- The walking surface of an air shower chamber, on which one gowned person stands at a time.
- It lies on a flat 1.2 mm floor pan. Under the pan run joists across the chamber, with their webs 110 mm apart. At the entry, the last web stands 120 mm from the pan's side, which is folded down and carries too.
- From the middle of the pan, the wall faces stand at ±400 mm across. Front to back, the pan ends at ±438 mm and the door sills stand at ±443 mm. These are large weldments, true to about 1 mm.
- The door sills rise 15 mm above the pan; the surface must stay below them.
- The joints along the walls and the sills are filled with silicone afterwards.
- It is lowered in from above, before the roof goes on. The door frames are in place by then; high up, their lock magnets stand at ±438.4 mm front to back.
- Load: 150 kg on one heel, taken as 1500 N, also midway between two joists, or between the last joist and the pan's side.
- It is wiped with 70% isopropanol and must not hold lint.
- 300 a year.

A heel between the last joist and the pan's side at the entry sets the thickness, as that span is the widest. I count on a 50 mm heel whose load spreads over a strip 160 mm wide. The moment is 1500 x 120 / 4 = 45,000 N mm, and 3 mm plate has a modulus of 160 x 3² / 6 = 240 mm³. That gives 188 MPa, against about 210 MPa yield for stainless 304. By the same sum 2 mm plate would reach 422 MPa. The pan underneath helps; the spread is an estimate, to be tested.

The tread is one flat plate, laser cut from brushed sheet. It has no holes or screw heads to catch lint, and at about 16.5 kg it lies still by its own weight.

It measures 796 x 876 mm. That leaves 2 mm along each wall, which takes up a wall that is 1 mm out and still leaves a joint for the silicone. Front to back it is as long as the pan and ends 5 mm short of the sills. Held level, it would have only 0.4 mm at each lock magnet, so it goes in one end first: tipped by 10°, it takes up 863 mm of the 876.8 mm between them. The corners are rounded to 5 mm.

The model, in CadQuery:

```python
"""Tread."""

import cadquery as cq

CORNER_R = 5  # on loose plates
DEPTH = 1000
CHAMBER = 800  # wall to wall
TREAD_T = 3
FRAME_DEEP = 76
FRAME_PROUD = 15
JOINT = 1
DOOR_Y = DEPTH / 2 + FRAME_PROUD  # outer face of frame and leaf
NOTCH_Y = DOOR_Y - FRAME_DEEP - JOINT
SEAM = 2

result = (
    cq.Workplane("XY")
    .rect(CHAMBER - 2 * SEAM, 2 * NOTCH_Y)
    .extrude(TREAD_T)
    .edges("|Z")
    .fillet(CORNER_R)
)
```
